The rear left corner of a transport robot needs an outer cover below its scanner slot, 100 a year. Lengths count from where the side and end faces would meet; heights from the floor; mm.

- Height 30 to 145, with a dark groove from 48 to 68 showing the black sheet behind.
- Side face 276 long, then turning inward 38° for 114. End face 243 long, then turning inward 36° for 90. Corner radius 50.
- Camera: a lying 94 x 29 window with round ends, in the middle of the side's angled face, height 105.
- Light strip: 18 high from height 68, round the corner, 178 along the side and 161 along the end at its lower edge. Its ends slant 8 inward toward the top.
- The sheet behind has slots for M4 fixings at heights 39 and 124: 92 and 232 along the side, 87 and 167 along the end.
- An 8 mm steel rail of the frame lies 1 behind that sheet, at heights 46 to 54, along the side, round the corner and 212 along the end.
- No fixings visible. It must survive kicks and trolley knocks.

Two visible strips, a band and a rim, have to stay in line round three bends. I cut both from one sheet. The 20 mm groove between them is open along the side and round the corner, but 72 mm of the end's angled face stays whole and joins them. That keeps the rim, only 18 mm high, in line with the band at this end. Beyond it the rim runs free for about 630 mm, through all three bends, and its four M4 fixings must hold it there: set the groove to 20 mm before their nuts are tightened.

The sheet is 3 mm 5052, laser-cut flat, then bent and rolled. That needs no mould at a hundred a year, and the thickness takes welded studs on its back. The outer face has no fixing holes for that reason. Thickness alone does not stand up to knocks: a 500 N kick midway between two rim fixings, 140 mm apart, puts 500 x 140 / 8 / 27 = 324 MPa into the 18 x 3 mm strip, which yields at about 195. The frame's steel rail close behind has to take it.

The corner is rolled to 50 mm, and the turns into the angled faces have outside radii of 8 and 30 mm.

The light opening is 0.5 mm larger than the strip at its top and ends, and runs out into the groove below. The camera window leaves 10 mm of metal at each end of its 114 mm face.

The part in build123d (millimetres):

```python
"""Lower cover rear left.

The origin is on the floor under the robot's middle; x points to the robot's left, y to its rear, z up.
The side and end faces would meet at x = 452, y = 677. The deck above overhangs them by 3.
"""

import math
from functools import cache
from build123d import *

LENGTH = 1360
WIDTH = 910
CLEARANCE = 30
SIDE_RECESS, SIDE_FLOOR, SIDE_MOUTH = 70, 310, 400  # depth, and half lengths at its floor and its mouth
END_RECESS, END_FLOOR, END_MOUTH = 53, 135, 208
CORNER_R, SIDE_MOUTH_R, END_MOUTH_R, RECESS_R = 53, 11, 33, 15  # of the deck's outline
DECK_LIP = 3
RIM_TOP = 48
BAND_LOW = 68
SLOT_LOW = 145
COVER_T = 3
CARRIER_T = 2
LIGHT_H, LIGHT_SIDE, LIGHT_END, LIGHT_SLANT, LIGHT_PLAY = 18, 499, 291, 8, 0.5
WINDOW_L = 94
WINDOW_W = 29
SIDE_CAMERA_Z = 105
CORE_X = 366


def shifted(points, by):
    """The open line through points (x, y[, corner radius]), moved to its left."""
    spots, out = [Vector(*p[:2]) for p in points], []
    lefts = [Vector(0, 0, 1).cross(b - a).normalized() for a, b in zip(spots, spots[1:])]
    for p, spot, a, b in zip(points, spots, lefts[:1] + lefts, lefts + lefts[-1:]):
        moved = spot + (a + b) * (by / (1 + a.dot(b)))
        out.append((moved.X, moved.Y, p[2] - math.copysign(1, a.cross(b).Z) * by if len(p) > 2 and p[2] else 0))
    return out


def outline(points):
    """A face through points (x, y[, corner radius])."""
    ends, edges = [], []
    for before, p, after in zip(points[-1:] + points[:-1], points, points[1:] + points[:1]):
        corner = Vector(*p[:2])
        if len(p) < 3 or not p[2]:
            ends.append((corner, None, corner))
            continue
        a, b = (Vector(*before[:2]) - corner).normalized(), (Vector(*after[:2]) - corner).normalized()
        half = math.acos(a.dot(b)) / 2
        ends.append((corner + a * (p[2] / math.tan(half)), corner + (a + b).normalized() * (p[2] / math.sin(half) - p[2]), corner + b * (p[2] / math.tan(half))))
    for (start, middle, end), following in zip(ends, ends[1:] + ends[:1]):
        if middle is not None:
            edges.append(Edge.make_three_point_arc(start, middle, end))
        if (following[0] - end).length > 1e-6:
            edges.append(Edge.make_line(end, following[0]))
    return Face(Wire(edges))


def strip(points, near, far):
    """The section of a bent sheet that lies between near and far to the left of a line."""
    return outline(shifted(points, near) + shifted(points, far)[::-1])


def facing(origin, normal, x_dir=None):
    """A place whose z points along normal; its y points up, if it can."""
    normal = Vector(normal).normalized()
    across = Vector(0, 0, 1).cross(normal)
    return Location(Plane(origin, x_dir=x_dir or (across if across.length > 0.1 else (1, 0, 0)), z_dir=normal))


DECK_QUARTER = [(WIDTH / 2 - SIDE_RECESS, SIDE_FLOOR, RECESS_R), (WIDTH / 2, SIDE_MOUTH, SIDE_MOUTH_R), (WIDTH / 2, LENGTH / 2, CORNER_R), (END_MOUTH, LENGTH / 2, END_MOUTH_R), (END_FLOOR, LENGTH / 2 - END_RECESS, RECESS_R)]
SKIN = shifted([(WIDTH / 2 - SIDE_RECESS, 0), *DECK_QUARTER, (0, LENGTH / 2 - END_RECESS)], DECK_LIP)[1:-1]  # the covers' outer face round the rear left corner
SKIN = [SKIN[0][:2], *SKIN[1:-1], SKIN[-1][:2]]
SKIN_T = COVER_T + CARRIER_T


def on_skin(face, z, along=None):
    """A place on one of the corner's four flat faces (0 side angle, 1 side, 2 end, 3 end angle), z outward; along counts from the recess."""
    a, b = Vector(*SKIN[face][:2]), Vector(*SKIN[face + 1][:2])
    way = (b - a).normalized()
    spot = (a + b) / 2 if along is None else a + way * along if face < 2 else b - way * along
    return facing((spot.X, spot.Y, z), (way.Y, -way.X, 0))


SIDE_CAMERA = on_skin(0, SIDE_CAMERA_Z) * Rot(0, 0, 180)


def light_zone(play):
    """The room of a corner's light strip: a block whose two ends lean."""
    low, high = BAND_LOW - 1, BAND_LOW + LIGHT_H + play
    lean = lambda start, z: start - play + LIGHT_SLANT * (z - BAND_LOW) / LIGHT_H
    with BuildPart(mode=Mode.PRIVATE) as zone:
        for plane, start, mode in ((Plane.XZ, LIGHT_END, Mode.ADD), (Plane.YZ, LIGHT_SIDE, Mode.INTERSECT)):
            with BuildSketch(plane):
                Polygon((lean(start, low), low), (LENGTH, low), (LENGTH, high), (lean(start, high), high), align=None)
            extrude(amount=LENGTH, both=True, mode=mode)
    return zone.part


def lower_cover(camera, flip):
    """Band and rim in one sheet, joined across the end's angled face; the groove between them is open."""
    with BuildPart() as cover:
        with BuildSketch(Plane.XY.offset(CLEARANCE)):
            add(strip(SKIN, 0, COVER_T))
        extrude(amount=SLOT_LOW - CLEARANCE)
        stop = on_skin(3, 0, 72)
        with BuildSketch(Plane.XY.offset(RIM_TOP)):
            Polygon(*[tuple((stop * Pos(0, 0, out)).position)[:2] for out in (20, -20)], (CORE_X, 0), (WIDTH, 0), (WIDTH, LENGTH), align=None)
        extrude(amount=BAND_LOW - RIM_TOP, mode=Mode.SUBTRACT)
        add(light_zone(LIGHT_PLAY), mode=Mode.SUBTRACT)
        with BuildSketch(Plane(camera)):
            SlotOverall(WINDOW_L, WINDOW_W)
        extrude(amount=-SKIN_T, mode=Mode.SUBTRACT)
        if flip:
            mirror(about=Plane.YZ, mode=Mode.REPLACE)
    return cover.part


@cache
def make_lower_cover_rear_left():
    return lower_cover(SIDE_CAMERA, False)


result = make_lower_cover_rear_left()
```
